Floor and rear wall of the electrics bay under a benchtop vacuum oven's hot box; 400 a year.
- Datum: bench, front middle; x right, y back, z up.
- M6 feet at x ±186, y 28 and 394.75; floor's underside at z 10.
- Four posts and a deck, underside z 157.8, bring down 850 N (87 kg). The posts are welded to the floor at x ±174 to ±205.5, y 78.75 and 394.75. The rear ones hold the rear feet's nuts; plates 42 x 58 x 2.5, welded to the floor at y 5 to 63, hold the front feet's.
- Front panel: back at y 1.2, side flanges to y 12, M3 at x ±155.5, z 20.5.
- Side skins, x ±210.2, have strips 1.8 inside them that hook behind an edge at z 35.
- Floor fixings (x, y): supply M3 12.5/51.5, 185; heat sink M4 25, 247/313; terminals M4 −100, 252/376. These M4 are clinch studs in 4.0 holes. Earth studs M4, welded on and masked from the paint: −125, 395; −148, 310; −40, 350.
- Rear, y 423.2 (x, z): C14 27.5 x 31.5 at −150, 60, with M3 18 to each side; D-sub 20 x 11.4 at −60, 60, with 4-40 jack posts 12.5 to each side; pipes enter at x 5 to 172 above z 26, behind a plate on M4 at −5/182, 35/135.
- Cooling air enters; fingers can't. Hands lift by the lower side edges.

Feet, panel, deck, skins and electrics all meet here, so they fix most of the outline. One sheet of 1.2 mm DC01 steel, laser cut, folded and powder coated, holds them all and needs no press tool.

All four edges of the floor turn up, which stiffens it between the feet. The front lip is 16 high and takes the panel's lower screws. The side flanges rise 25, to z 35, for the skins' strips. They start at y 13, just behind the panel's own flanges. Their bends have an outside radius of 2.4, so lifting hands meet a rounded edge.

The rear wall runs up to the deck and turns forward by 12, which gives the deck's rear edge a seat. The pipe opening runs out through the wall's top, so pipes that come down from above can go in from behind.

Air enters by 20 floor slots of 60 x 4, about 47 cm² in all, and 13 rear slots of 40 x 4. At 4 mm wide, they keep fingers out.

The model, in FreeCAD:

```python
"""Base."""

import math

import FreeCAD as App
import Part
from FreeCAD import Vector

UP = Vector(0, 0, 1)
LEFT = Vector(-1, 0, 0)
SIDES = (-1, 1)
CLEAR = {3: 3.4, 4: 4.5, 5: 5.5, 6: 6.6}
CLINCH_HOLE = {3: 4.2, 4: 5.4, 5: 6.4, 6: 8.7}
WIDTH = 422
DEPTH = 424
FOOT_H = 10
FOOT_X, FRONT_FOOT_Y = 186, 28
COVER_T = 0.8
SKIN_T = 1
CHASSIS_T = 1.2
HALF = WIDTH / 2
INNER = HALF - COVER_T
DECK_Z = 159
BAY_TOP = DECK_Z - CHASSIS_T
BASE_LIP, BASE_FLANGE, BASE_LEDGE, PANEL_FLANGE = 16, 25, 12, 12
POST_OFF = 158
REAR_Y = DEPTH - COVER_T  # outside of the base's rear wall
PANEL_SCREW_LOW = [(s * 155.5, 20.5) for s in SIDES]
PORT_GAP_X = (5, 172)
PORT_GAP_Z = 26
PORT_SCREW_XZ = [(x, z) for x in (PORT_GAP_X[0] - 10, PORT_GAP_X[1] + 10) for z in (35, 135)]
VENT_W = 4  # air slots
BORE_DEPTH = 304
WALL = 2.5
MOUTH_Y = 48
FLANGE_T = 5
BACK_Y = MOUTH_Y + BORE_DEPTH
BACK_OUT = BACK_Y + WALL
LIP_ROOM = 6  # free space behind the flange round the oven chamber's mouth
FRAME_Y = MOUTH_Y + FLANGE_T + LIP_ROOM
WOOL_T = 50
RIB_WOOL_T = 10
WOOL_Y, WOOL_END = FRAME_Y + SKIN_T, BACK_OUT + RIB_WOOL_T
LINER_END = WOOL_END + WOOL_T - SKIN_T
LINER_MID = (LINER_END + WOOL_Y) / 2
SINK_XY = (25, 280)
SINK_SCREWS = 66
SUPPLY_XY = (32, 185)
SUPPLY_SCREWS = 39
TERMINAL_XY = (-100, 314)
TERMINAL_SCREWS = 124
MAINS_XZ = (-150, 60)
MAINS_SCREWS = 36
MAINS_CUT = (27.5, 31.5)
DATA_XZ = (-60, 60)
DATA_SCREWS = 25
DATA_CUT = (20, 11.4)
JACK_HOLE = 3.1


def across(y):
    """The x, z plane at depth y; its normal points to the front."""
    return App.Placement(Vector(0, y, 0), App.Rotation(Vector(1, 0, 0), 90))


def outline(points, radii):
    """Face with straight sides; each corner has its own radius, 0 for a sharp one."""
    corners = []
    for i, (p, r) in enumerate(zip(points, radii)):
        if not r:
            corners.append((p, None, p))
            continue
        a = (points[i - 1] - p).normalize()
        b = (points[(i + 1) % len(points)] - p).normalize()
        half = a.getAngle(b) / 2
        reach = r / math.tan(half)
        middle = p + (a + b).normalize() * (r / math.sin(half) - r)
        corners.append((p + a * reach, middle, p + b * reach))
    edges = []
    for i, (first, middle, last) in enumerate(corners):
        if middle is not None:
            edges.append(Part.Arc(first, middle, last).toShape())
        edges.append(Part.LineSegment(last, corners[(i + 1) % len(corners)][0]).toShape())
    return Part.Face(Part.Wire(edges))


def bent(path, t, normal):
    """Section of a folded sheet: the metal lies left of the path, which turns left at each bend, with inside radius t."""
    ways = [(b - a).normalize() for a, b in zip(path, path[1:])]
    lefts = [normal.cross(w) for w in ways]
    corners = [p + (m + n) * (t / (1 + m.dot(n))) for p, m, n in zip(path[1:], lefts, lefts[1:])]
    points = path + [path[-1] + lefts[-1] * t] + corners[::-1] + [path[0] + lefts[0] * t]
    bends = len(corners)
    return outline(points, [0] + [2 * t] * bends + [0, 0] + [t] * bends + [0])


def flange(start, end, back, out, length, t):
    """A square flange with its bend. start to end is the outside corner; the parent sheet lies toward back and ends 2 t from it."""
    section = bent([start + out * length, start, start + back * (3 * t)], t, back.cross(out))
    return section.extrude(end - start)


def circles(plane, points, d, t):
    """Round holes of one size."""
    return [Part.makeCylinder(d / 2, t, Vector(x, y, 0)).transformed(plane.toMatrix()) for x, y in points]


def slot(a, b, width):
    """Slot with round ends centred on a and b."""
    tip = (b - a).normalize() * (width / 2)
    side = UP.cross(tip)
    return Part.Face(Part.Wire([
        Part.LineSegment(a - side, b - side).toShape(),
        Part.Arc(b - side, b + tip, b + side).toShape(),
        Part.LineSegment(b + side, a + side).toShape(),
        Part.Arc(a + side, a - tip, a - side).toShape(),
    ]))


def d_shape(size, r):
    """Outline of a D-sub's shell, which is as wide as its size over its rounded corners."""
    x = size[0] / 2 + r * (1 / math.tan(math.radians(40)) - 1)
    y = size[1] / 2
    low_x = x - size[1] / math.tan(math.radians(80))
    return outline([Vector(-low_x, -y, 0), Vector(low_x, -y, 0), Vector(x, y, 0), Vector(-x, y, 0)], [r] * 4)


FOOT_XY = [(s * FOOT_X, y) for s in SIDES for y in (FRONT_FOOT_Y, LINER_MID + POST_OFF)]
SINK_SCREW_XY = [(SINK_XY[0], SINK_XY[1] + s * SINK_SCREWS / 2) for s in SIDES]
SUPPLY_SCREW_XY = [(SUPPLY_XY[0] + s * SUPPLY_SCREWS / 2, SUPPLY_XY[1]) for s in SIDES]
TERMINAL_SCREW_XY = [(TERMINAL_XY[0], TERMINAL_XY[1] + s * TERMINAL_SCREWS / 2) for s in SIDES]
MAINS_SCREW_XZ = [(MAINS_XZ[0] + s * MAINS_SCREWS / 2, MAINS_XZ[1]) for s in SIDES]
DATA_SCREW_XZ = [(DATA_XZ[0] + s * DATA_SCREWS / 2, DATA_XZ[1]) for s in SIDES]

t, edge = CHASSIS_T, INNER - 2 * CHASSIS_T
section = [(t, FOOT_H + BASE_LIP), (t, FOOT_H), (REAR_Y, FOOT_H), (REAR_Y, BAY_TOP), (REAR_Y - BASE_LEDGE, BAY_TOP)]
floor, rear = App.Placement(Vector(0, 0, FOOT_H), App.Rotation()), across(REAR_Y)

part = bent([Vector(-edge, y, z) for y, z in section], t, Vector(1, 0, 0)).extrude(Vector(2 * edge, 0, 0))
flanges = [
    flange(Vector(s * INNER, PANEL_FLANGE + 1, FOOT_H), Vector(s * INNER, REAR_Y - 3, FOOT_H), LEFT * s, UP, BASE_FLANGE, t)
    for s in SIDES
]
part = part.multiFuse(flanges).removeSplitter()

cuts = [
    Part.makeBox(PORT_GAP_X[1] - PORT_GAP_X[0], BASE_LEDGE, DECK_Z, Vector(PORT_GAP_X[0], REAR_Y - BASE_LEDGE, PORT_GAP_Z))
]
for plane, points, d in (
    (floor, FOOT_XY, CLEAR[6]),
    (floor, SUPPLY_SCREW_XY, CLEAR[3]),
    (floor, SINK_SCREW_XY + TERMINAL_SCREW_XY, 4),
    (across(2 * t), PANEL_SCREW_LOW, CLINCH_HOLE[3]),
    (rear, PORT_SCREW_XZ, CLINCH_HOLE[4]),
    (rear, MAINS_SCREW_XZ, CLEAR[3]),
    (rear, DATA_SCREW_XZ, JACK_HOLE),
):
    cuts += circles(plane, points, d, t)

reach = (60 - VENT_W) / 2
for i in range(20):
    y = 230 + (i - 9.5) * 12
    vent = slot(Vector(135 - reach, y, 0), Vector(135 + reach, y, 0), VENT_W)
    cuts.append(vent.extrude(UP * t).transformed(floor.toMatrix()))

x, y = MAINS_CUT[0] / 2, MAINS_CUT[1] / 2
mains = outline([Vector(-x, -y, 0), Vector(x, -y, 0), Vector(x, y, 0), Vector(-x, y, 0)], [2] * 4)
openings = [mains.translated(Vector(*MAINS_XZ, 0)), d_shape(DATA_CUT, 3).translated(Vector(*DATA_XZ, 0))]
reach = (40 - VENT_W) / 2
for i in range(13):
    x = -105 + (i - 6) * 12
    openings.append(slot(Vector(x, 118 - reach, 0), Vector(x, 118 + reach, 0), VENT_W))
cuts += [face.extrude(UP * t).transformed(rear.toMatrix()) for face in openings]

result = part.cut(cuts)
Part.show(result)
```
